Design the fan wheel for a very flat blower. It should move about 10 l/s against 200 Pa at 8,600 rpm, turning clockwise seen from above.

It is carried by a steel cup of 34 mm outside diameter, whose upper rim is at depth 3.6 mm below the motor's mounting plate. The cup's wall is straight down to depth 8.6. A circuit board reaches down to depth 1.0 above the wheel. Below it, at depth 11.6, lies a deck with a 52 mm inlet hole on the same axis. The housing comes no nearer to the axis than 33 mm. Keep 0.5 mm clear of everything that stands still.

The whole rotor, 32 g, is balanced to G6.3 by adding putty, and your wheel must offer a place for it. Air reaches 60 °C; material to UL 94 V-0. 20,000 wheels a year.

Size comes from the housing: 62 mm across leaves 2 mm at the nearest point, and the rim runs at 28 m/s. A bare ring would see only ρu² = 1,530 × 28² ≈ 1.2 MPa, but the blades add to it. Each weighs 0.09 g and pulls outwards with 2 N, 4.45 mm from the middle of the back plate's thickness. Together they bend the plate where it meets the hub, 121 mm round, by 29 × 2 × 4.45 / 121 ≈ 2.13 N·mm per mm, which is 6 × 2.13 / 1.4² ≈ 6.5 MPa. The whole stays under 10 MPa, so PBT-GF30 V0 is ample, injection moulded with a straight pull.

A 1.4 mm back plate starts at depth 1.9, 0.9 mm under the board. From it stand 29 forward-curved blades, 7.5 mm high, which end 0.8 mm above the deck. They start at radius 23.5, just inside the inlet's edge. They are 1 mm thick at the plate and about 0.87 mm at the free edge, through draft.

The hub's lip sits on the cup's rim in a film of glue. Nine crush ribs, 0.03 mm tight each, centre the wheel and leave 0.15 mm for glue between them. Beyond the ribs' ends, towards the inlet, the hub opens into a trough 1.2 mm wide and 2.3 mm deep, which retains the putty.

The model, in FreeCAD:

```python
"""Impeller. Back plate on z = 0, which is depth 1.9; z points down, towards the inlet. The blades curve forward, anticlockwise about z, which is clockwise seen from above. The hub's lip seats on the rim of the yoke, the steel cup, in a film of glue."""

import FreeCAD as App
import Part
import math
from FreeCAD import Vector

DRAFT = 0.5
LEAD_IN = 0.2
YOKE_D = 34
YOKE_RIM = 3.6
GLUE = 0.05
WHEEL_D, WHEEL_TOP, WHEEL_T, WHEEL_BORE = 62, 1.9, 1.4, 33
HUB_BORE, HUB_RIBS, HUB_RIB_D, HUB_GRIP = YOKE_D + 0.3, 9, 1.2, YOKE_D - 0.06  # crush ribs centre the wheel; the glue lies between them
HUB_H, HUB_T, TROUGH_W, TROUGH_H = 6.5, 1, 1.2, 2.3  # the trough round the yoke takes the balancing putty
BLADES, BLADE_ROOT, BLADE_SWEEP, BLADE_BEND, BLADE_T, BLADE_H, BLADE_R = 29, 24, 8, 7, 1, 7.5, 0.3

O, Z = Vector(0, 0, 0), Vector(0, 0, 1)


def tan(degrees):
    return math.tan(math.radians(degrees))


def turned(*outline, angle=360):
    """A round piece from the (diameter, z) corners of its section."""
    points = [Vector(d / 2, 0, z) for d, z in outline]
    return Part.Face(Part.makePolygon(points + points[:1])).revolve(O, Z, angle)


def polar(shape, count):
    return [shape.rotated(O, Z, i * 360 / count) for i in range(count)]


lip, floor, tip = YOKE_RIM - WHEEL_TOP - GLUE, HUB_H - TROUGH_H, WHEEL_D / 2 - BLADE_T / 2 - BLADE_R - 0.1
trough, slack = YOKE_D + 2 * TROUGH_W, 2 * HUB_H * tan(DRAFT)
hub = trough + 2 * HUB_T

# the blade's arc, from root to tip
sweep = math.radians(BLADE_SWEEP)
start = Vector(BLADE_ROOT, 0, WHEEL_T)
end = Vector(tip * math.cos(sweep), tip * math.sin(sweep), WHEEL_T)
chord = end - start
centre = (start + end) * 0.5 + Z.cross(chord).normalize() * math.sqrt(BLADE_BEND**2 - (chord.Length / 2) ** 2)
bend = math.degrees(2 * math.asin(chord.Length / 2 / BLADE_BEND))

# the blade is built round the centre of its arc, with a half cone at each end
crest = BLADE_T - 2 * BLADE_H * tan(DRAFT)
middle = turned((2 * BLADE_BEND - BLADE_T, 0), (2 * BLADE_BEND + BLADE_T, 0),
                (2 * BLADE_BEND + crest, BLADE_H), (2 * BLADE_BEND - crest, BLADE_H), angle=bend)
nose = Part.makeCone(BLADE_T / 2, crest / 2, BLADE_H, Vector(BLADE_BEND, 0, 0), Z, 180)
blade = middle.multiFuse([
    nose.rotated(Vector(BLADE_BEND, 0, 0), Z, 180),
    nose.rotated(O, Z, bend),
]).removeSplitter()
blade.Placement = App.Placement(centre, App.Rotation(Vector(1, 0, 0), start - centre))
blades = polar(blade, BLADES)

rib = turned((0, lip), (HUB_RIB_D, lip), (HUB_RIB_D, floor - 3 * LEAD_IN), (HUB_RIB_D - 2 * LEAD_IN, floor), (0, floor))
ribs = polar(rib.translated(Vector((HUB_GRIP + HUB_RIB_D) / 2, 0, 0)), HUB_RIBS)

part = turned((WHEEL_BORE, 0), (WHEEL_D, 0), (WHEEL_D, WHEEL_T), (hub + slack, WHEEL_T), (hub, HUB_H), (trough, HUB_H), (trough, floor),
              (HUB_BORE, floor), (HUB_BORE, lip), (WHEEL_BORE, lip))
circles = [e for e in part.Edges if isinstance(e.Curve, Part.Circle) and abs(e.CenterOfMass.z - WHEEL_T) < 0.01]
part = part.makeFillet(0.6, [min(circles, key=lambda e: e.Curve.Radius)])
part = part.multiFuse(ribs + blades).removeSplitter()

# the feet of the blades; the back plate's own circles are centred on the axis
feet = [e for e in part.Edges if abs(e.CenterOfMass.z - WHEEL_T) < 0.01 and e.CenterOfMass.Length > hub / 2]
part = part.makeFillet(BLADE_R, feet)

result = part
Part.show(result)
```
